This piece is the floor of a small tracked robot. It ties the two side walls together and carries the battery, electronics and front sensors. We need 2,000 a year, for dry indoor use.

Positions are x forward from midway between the axles and y from the centre line; heights are from the upper face.
- Walls: inner faces 126 mm apart, each with a 3.2 mm slot from x -10 to 47, 9.7 mm down.
- Driver board on top: M3 posts at x -52 and 43.5, y ±38.5.
- Battery holder below: M3 screws at (16, -9.8) and (-28, 9.8).
- Line board below: M3 posts at (111.7, ±10.5).
- Servo: case 22.5 x 12 mm, centred at (103.75, 0), hanging through; M2 posts 14 mm ahead and behind.
- A plug 17 x 5 mm and a servo plug must pass up near x 66.
- The robot, 11.2 N, may be lifted by this piece's front edge.

One sheet of 2 mm 5052-H32 does the job with two bends. It is laser-cut flat, folded with 2 mm inside radii and anodised.

Only the stretch from x -10 to 41 reaches the walls. There it turns down into flanges 14 mm deep overall, each with two M3 holes 30 mm apart that meet the wall's slot. Elsewhere the deck is 88 mm wide, enough for the driver board's posts.

The servo drops through a 23 x 12.5 mm opening, with 0.25 mm of play all round. Cables pass through an oval of 29 x 11 mm. When the nose is lifted, lengthwise bending stress is highest across the two front driver-board holes: 11.2 N x 77 mm / 54.4 mm³ = 16 MPa, low for this alloy.

The front edge at x 120.5 lies just 1.7 mm beyond the servo's front screw hole. Twelve spare 3 mm holes and two shallow side notches complete the outline.

The model, in build123d:

```python
"""Deck. x and y are as in the brief; z is measured from the floor, so the upper face lies at z = 38.5."""

import math
from build123d import *

CLEAR = {2: 2.2, 2.5: 2.7, 3: 3.2}  # clearance holes
SHEET_T, BEND_R = 2, 2
WALL_Y = 65
WALL_IN = WALL_Y - SHEET_T
DECK_SCREW_X, DECK_SCREW_Z = (2, 32), 28.8
DECK_Z, DECK_REAR, DECK_NOSE, DECK_Y, DECK_CORNER = 38.5, -58, 120.5, 44, (12, 13.5)
WING_X, FLANGE_Z = (-10, 41), 24.5  # the flanges that carry the deck
DECK_NOTCH = (92.4, 10, 4.5)  # x, length, depth
DECK_OVAL, DECK_OVAL_SIZE = (66.5, 0), (5.5, 14.5)
DECK_SPARES = [(73, 38.5), (90.5, 11.4)] + [(86.8 + 5 * k, 30.3) for k in range(4)]
SERVO_L = 22.5
SERVO_W = 12
SERVO_MID = 5.25
LUG_HOLES = 28
SERVO_PLAY = 0.5
CORNER_R = 1.5
SWEEP_X = 98.5
LINE_POST = (111.7, 10.5)
DRIVER_HOLE_X = (-52, 43.5)
DRIVER_HOLE_Y = 38.5
CELL_PITCH = 19.6
HOLDER_X = -6
HOLDER_SCREW_X = 22
HOLDER_SCREWS = [(way * HOLDER_SCREW_X, way * CELL_PITCH / 2) for way in (1, -1)]  # between the cells
CUT = Mode.SUBTRACT
SIDES = (1, -1)  # left, right


def mirrored(points):
    return [(x, side * y) for x, y in points for side in SIDES]


def whole(half):
    """A closed outline from its left half."""
    return [(x, -y) for x, y in half] + half[::-1]


def near(vertices, points):
    return [min(vertices, key=lambda v: math.hypot(v.X - x, v.Y - y)) for x, y in points]


def fold_sketch(top):
    """Section, in y and z, of the two bends down from a sheet whose upper face is at z = 0."""
    with BuildSketch() as folds:
        for side in SIDES:
            with Locations((side * (top - SHEET_T - BEND_R), -SHEET_T - BEND_R)):
                Circle(BEND_R + SHEET_T)
                Circle(BEND_R, mode=CUT)
        Rectangle(2 * top, 2 * (SHEET_T + BEND_R), mode=Mode.INTERSECT)
        Rectangle(2 * (top - SHEET_T - BEND_R), 4 * (SHEET_T + BEND_R), mode=CUT)
    return folds.sketch


DRIVER_HOLES = mirrored([(x, DRIVER_HOLE_Y) for x in DRIVER_HOLE_X])
SWEEP_POSTS = [(SWEEP_X + SERVO_MID + way * LUG_HOLES / 2, 0) for way in SIDES]
HOLDER_HOLES = [(HOLDER_X + x, -y) for x, y in HOLDER_SCREWS]


def deck_sketch():
    wing = WALL_IN - SHEET_T - BEND_R
    notch_x, notch_l, notch_deep = DECK_NOTCH
    notch = [(notch_x - notch_l / 2, DECK_Y), (notch_x - notch_l / 2 + 1, DECK_Y - notch_deep),
             (notch_x + notch_l / 2 - 1, DECK_Y - notch_deep), (notch_x + notch_l / 2, DECK_Y)]
    nose = [(DECK_NOSE - DECK_CORNER[0], DECK_Y), (DECK_NOSE, DECK_Y - DECK_CORNER[1])]
    rear = [(DECK_REAR, DECK_Y), (WING_X[0], DECK_Y)]
    with BuildSketch() as deck:
        Polygon(*whole(rear + [(WING_X[0], wing), (WING_X[1], wing), (WING_X[1], DECK_Y)] + notch + nose), align=None)
        fillet(near(deck.vertices(), mirrored(rear + [(WING_X[1], DECK_Y)] + notch + nose)), CORNER_R)
        with Locations(*DRIVER_HOLES, *HOLDER_HOLES, *mirrored([LINE_POST])):
            Circle(CLEAR[3] / 2, mode=CUT)
        with Locations(*mirrored(DECK_SPARES)):
            Circle(1.5, mode=CUT)
        with Locations(*SWEEP_POSTS):
            Circle(CLEAR[2] / 2, mode=CUT)
        with Locations((SWEEP_X + SERVO_MID, 0)):
            Rectangle(SERVO_L + SERVO_PLAY, SERVO_W + SERVO_PLAY, mode=CUT)
        with Locations(DECK_OVAL):
            Ellipse(*DECK_OVAL_SIZE, mode=CUT)
    return deck.sketch


def flange_sketch():
    """A flange of the deck below its bend, in x and z."""
    with BuildSketch() as flange:
        with Locations((WING_X[0], FLANGE_Z)):
            Rectangle(WING_X[1] - WING_X[0], DECK_Z - SHEET_T - BEND_R - FLANGE_Z, align=Align.MIN)
        fillet(flange.vertices().group_by(Axis.Y)[0], CORNER_R)
        with Locations(*[(x, DECK_SCREW_Z) for x in DECK_SCREW_X]):
            Circle(CLEAR[3] / 2, mode=CUT)
    return flange.sketch


top, flange, folds = deck_sketch(), flange_sketch(), fold_sketch(WALL_IN)
with BuildPart() as deck:
    with BuildSketch(Plane.XY.offset(DECK_Z - SHEET_T)):
        add(top)
    extrude(amount=SHEET_T, dir=(0, 0, 1))
    with BuildSketch(Plane((WING_X[0], 0, DECK_Z), (0, 1, 0), (1, 0, 0))):
        add(folds)
    extrude(amount=WING_X[1] - WING_X[0], dir=(1, 0, 0))
    with BuildSketch(Plane.XZ.offset(WALL_IN), Plane.XZ.offset(SHEET_T - WALL_IN)):
        add(flange)
    extrude(amount=SHEET_T, dir=(0, 1, 0))

result = deck.part
```
